Needed: 1,500 a year of the middle section of a retract's motor housing. It holds a gearmotor and separates it from the screw's thrust bearings. Datum: the shoulder where the nose seats, in mm.
- Gearmotor Ø10 × 20.5, entered from the rear, its front face 2.1 ahead of the datum. It reacts 0.11 N·m.
- Guide bush for the screw, Ø6 × 2, from 2.1 to 4.1 ahead.
- Thrust bearing Ø9 × 4, its rear face at 4.1 ahead, with a Ø8 disc spring in front.
- Nose: M12 × 0.5 female thread reaching 4.7 ahead, then a Ø11 seat up to 9.3. It must be in line with the guide bush.
- Cap: spigot 4.3 long with an M12 × 0.5 male thread on its front 2.8, its shoulder 15.4 behind.
- Screw thrust 500 N both ways.
- Room across: 14.4.

One bulkhead does most of the work. It stops the motor, seats the guide bush and backs the thrust bearing, so the thrust never reaches the gears. I turn the tube from 6061-T6 bar and cut the pilot, bearing chamber and bush seat in one chucking, to keep the screw's two bushes in line.

The bore is 10.05 mm, which leaves a film for adhesive. Over the 8 mm gearbox the motor's torque makes only 0.09 MPa of shear, so no screw or flat is needed.

At the front a 9 mm spigot runs on past its thread to a 10.96 mm pilot that centres the nose. The thinnest ring is the thread relief over the motor bore: 11.3 over 10.05 mm, a 0.63 mm wall. Its 21 mm² carry 500 N at 24 MPa. The outside is 14 mm.

CAD program (CadQuery, mm):

```python
"""Motor tube. Origin: the shoulder that the nose seats on."""

import math
import cadquery as cq

LENGTH = 73.6
LEAD_IN = 0.3
HOUSING_D = 14
NOSE_L, TUBE_L, CAP_L = 15, 15.4, 8.6
SEAM = 0.1
ROCK_X = 70.8
JOINT_D = 12
JOINT_CORE_D = 11.5
JOINT_RELIEF_D = 11.3
JOINT_L, JOINT_RELIEF, JOINT_THREAD_L, SOCKET_L = 4.3, 1.5, 4.7, 6
PILOT_D, PILOT_PLAY, SPIGOT_L = 11, 0.04, 9  # the tube's spigot runs on past its thread and centres the nose
NOSE_WALL = 1
CHAMBER_D = 9.3
MOTOR_BORE_D = 10.05
COLLAR_T = 0.8
GUIDE_D = 6
GUIDE_L = 2
GUIDE_PRESS = 0.02
THRUST_W = 4
DISC_FITTED = 0.55
CAP_AT = LENGTH - ROCK_X - CAP_L
TUBE_AT = CAP_AT - TUBE_L
NOSE_AT = TUBE_AT - NOSE_L
COLLAR_AT = NOSE_AT + NOSE_WALL + THRUST_W + DISC_FITTED
BULKHEAD_AT = COLLAR_AT + COLLAR_T + DISC_FITTED + THRUST_W
GEARBOX_AT = BULKHEAD_AT + GUIDE_L
BULKHEAD_Z, GEARBOX_Z = BULKHEAD_AT - TUBE_AT, GEARBOX_AT - TUBE_AT  # from the tube's shoulder


def turned(profile):
    """Half section of a round piece from (diameter, z) pairs, to revolve about z."""
    return cq.Workplane("XZ").polyline([(d / 2, z) for d, z in profile]).close()


def spigot_profile():
    """Male half of a housing joint, from the start of its thread over the relief to the seam."""
    return [(JOINT_RELIEF_D, -JOINT_L), (JOINT_D, (JOINT_D - JOINT_RELIEF_D) / 2 - JOINT_L), (JOINT_D, -JOINT_RELIEF), (JOINT_RELIEF_D, -JOINT_RELIEF),
            (JOINT_RELIEF_D, 0), (HOUSING_D - 2 * SEAM, 0), (HOUSING_D, SEAM)]


def socket_profile(mouth, bore):
    """Female half of a housing joint, from the seam over the thread and its run-out into the bore."""
    return [(HOUSING_D, mouth - SEAM), (HOUSING_D - 2 * SEAM, mouth), (JOINT_D, mouth), (JOINT_D, mouth - JOINT_THREAD_L), (JOINT_CORE_D, mouth - JOINT_THREAD_L),
            (JOINT_CORE_D, mouth - SOCKET_L), (bore, mouth - SOCKET_L - (JOINT_CORE_D - bore) / 2)]


def chamber_profile(mouth, floor):
    """Room of a thrust bearing, from its mouth over its floor through the seat of a guide bush."""
    way, seat = math.copysign(1, floor - mouth), GUIDE_D - GUIDE_PRESS
    return [(CHAMBER_D + 2 * LEAD_IN, mouth), (CHAMBER_D, mouth + way * LEAD_IN), (CHAMBER_D, floor), (seat + 2 * LEAD_IN, floor), (seat, floor + way * LEAD_IN),
            (seat, floor + way * GUIDE_L)]


def pilot_profile():
    pilot = PILOT_D - PILOT_PLAY
    return [(pilot - 2 * LEAD_IN, -SPIGOT_L), (pilot, LEAD_IN - SPIGOT_L), (pilot, -JOINT_L - (JOINT_RELIEF_D - pilot) / 2)]


tube = turned([
    *pilot_profile(),
    *spigot_profile(),
    *socket_profile(TUBE_L, MOTOR_BORE_D),
    (MOTOR_BORE_D, GEARBOX_Z),
    *chamber_profile(-SPIGOT_L, BULKHEAD_Z)[::-1],
]).revolve(360, (0, 0, 0), (0, 1, 0))

result = tube
```
